- Makes the cooling air of a power supply pass through a heat sink instead of round it.
- Datum: the power board's lower front corner, on its underside; x to the rear (with the air), y up, z away from the board.
- Heat sink: x 220 to 360, y 75 (open fin tips) to 105 (solid wall), z 8 to 74.4. M3 threads in its top at x 240 and 340, y 102.
- Board: surface at z 2, with bare parts at mains voltage.
- Case round it: y -26.9 and 186.8; cover at z 78.8. From z 61 up, the cover's flange lies under the case top and reaches down to y 185.4.
- Cables to let through: two of 7 mm at y -22, z 31 and 39; one of 4 mm at y 179, z 22.5.
- The sink runs at up to 90 °C. The material must not feed a fire.
- 2,000 a year.

Live parts lie all round, so a metal sheet is out. Flame-retardant polycarbonate, 1 mm thick, insulates and stands 90 °C.

One side runs along the fin tips at 0.5 mm and closes the channels. A roof lies on top of the sink and takes the two screws; its edge is 7.5 mm from them, 2.5 screw diameters, so that it does not crack.

Closing the fins makes the way round them more tempting still. Two wings therefore stand across the air at x 354, one below the sink and one above it. They reach to within 1 mm of the bay roof and 3 mm of the case top, which leaves 1.4 mm to the cover's flange, and start 1 mm over the board. The upper wing hangs on a 14 mm arm from the roof. A notch in each wing lets the cables through.

The flat shape is cut with a steel-rule die and bent hot in three places, all with the same radius. No mould is needed.

The part in FreeCAD (millimetres):

```python
"""Air guide."""

import math

import FreeCAD as App
import Part
from FreeCAD import Vector

CLEAR_M3 = 3.4
PCB_T = 2
COOLER_L, COOLER_W, COOLER_WALL, FIN_T, FIN_PITCH, FINS = 140, 30, 6, 1.4, 5, 14
COOLER_H = (FINS - 1) * FIN_PITCH + FIN_T
COOLER_LIFT = 6
COOLER_X, COOLER_Y = 290, 105  # mains stage
COOLER_TOPS = [(x, -COOLER_WALL / 2) for x in (-50, 50)]
DUCT_T, DUCT_X, DUCT_Y, DUCT_ARM = 1, 354, (-26, 184), 14
DUCT_MARGIN = 7.5  # from its screws to the edge, 2.5 d
DUCT_Z = (PCB_T + 1, PCB_T + COOLER_LIFT + COOLER_H, PCB_T + 75.5)  # over the board, on the heat sink, under the cover
DUCT_NOTCHES = [((DUCT_Y[0], -17), (26, 44)), ((172, DUCT_Y[1]), (0, 25))]  # for the battery cables and the signal leads, as (y, z)


def folded(points, run, t):
    """A sheet with one square bend. The points are the end, corner and end of its outer side; it is extruded by run.

    The inside bend radius is one thickness.
    """
    a, corner, b = (Vector(*point) for point in points)
    u, v = a - corner, b - corner

    def at(i, j):
        """The point i along the first arm and j along the second, from the outer corner."""
        return corner + Vector(u).normalize() * i + Vector(v).normalize() * j

    def bend(r):
        """The middle of the bend with radius r."""
        m = 2 * t - r / math.sqrt(2)
        return at(m, m)

    edges = [
        Part.LineSegment(at(u.Length, 0), at(2 * t, 0)),
        Part.Arc(at(2 * t, 0), bend(2 * t), at(0, 2 * t)),
        Part.LineSegment(at(0, 2 * t), at(0, v.Length)),
        Part.LineSegment(at(0, v.Length), at(t, v.Length)),
        Part.LineSegment(at(t, v.Length), at(t, 2 * t)),
        Part.Arc(at(t, 2 * t), bend(t), at(2 * t, t)),
        Part.LineSegment(at(2 * t, t), at(u.Length, t)),
        Part.LineSegment(at(u.Length, t), at(u.Length, 0)),
    ]
    return Part.Face(Part.Wire([edge.toShape() for edge in edges])).extrude(run)


def slab(x, y, z):
    """A box between two values on each axis."""
    size = [max(v) - min(v) for v in (x, y, z)]
    return Part.makeBox(*size, Vector(min(x), min(y), min(z)))


t, (low, top, high) = DUCT_T, DUCT_Z
start, base = COOLER_X - COOLER_L / 2, COOLER_Y
tips, edge = base - COOLER_W - 0.5, base + t

guide = folded(
    [
        (start, tips - t, low),
        (start, tips - t, top + t),
        (start, base - COOLER_WALL / 2 + DUCT_MARGIN, top + t),
    ],
    Vector(DUCT_X - 2 * t - start, 0, 0),
    t,
)
guide = guide.fuse(
    folded(
        [(DUCT_X, DUCT_Y[0], low), (DUCT_X, tips, low), (start, tips, low)],
        Vector(0, 0, top - 2 * t - low),
        t,
    )
)
guide = guide.fuse(slab((DUCT_X - t, DUCT_X), (DUCT_Y[0], tips - 2 * t), (low, high)))
guide = guide.fuse(
    folded(
        [(DUCT_X - DUCT_ARM, edge, top + t), (DUCT_X + t, edge, top + t), (DUCT_X + t, edge, low)],
        Vector(0, DUCT_Y[1] - edge, 0),
        t,
    )
)
for y, z in DUCT_NOTCHES:
    guide = guide.cut(slab((DUCT_X - t, DUCT_X + t), y, z))

for x, y in COOLER_TOPS:
    guide = guide.cut(Part.makeCylinder(CLEAR_M3 / 2, t, Vector(COOLER_X + x, COOLER_Y + y, top)))

result = guide.removeSplitter()
Part.show(result)
```
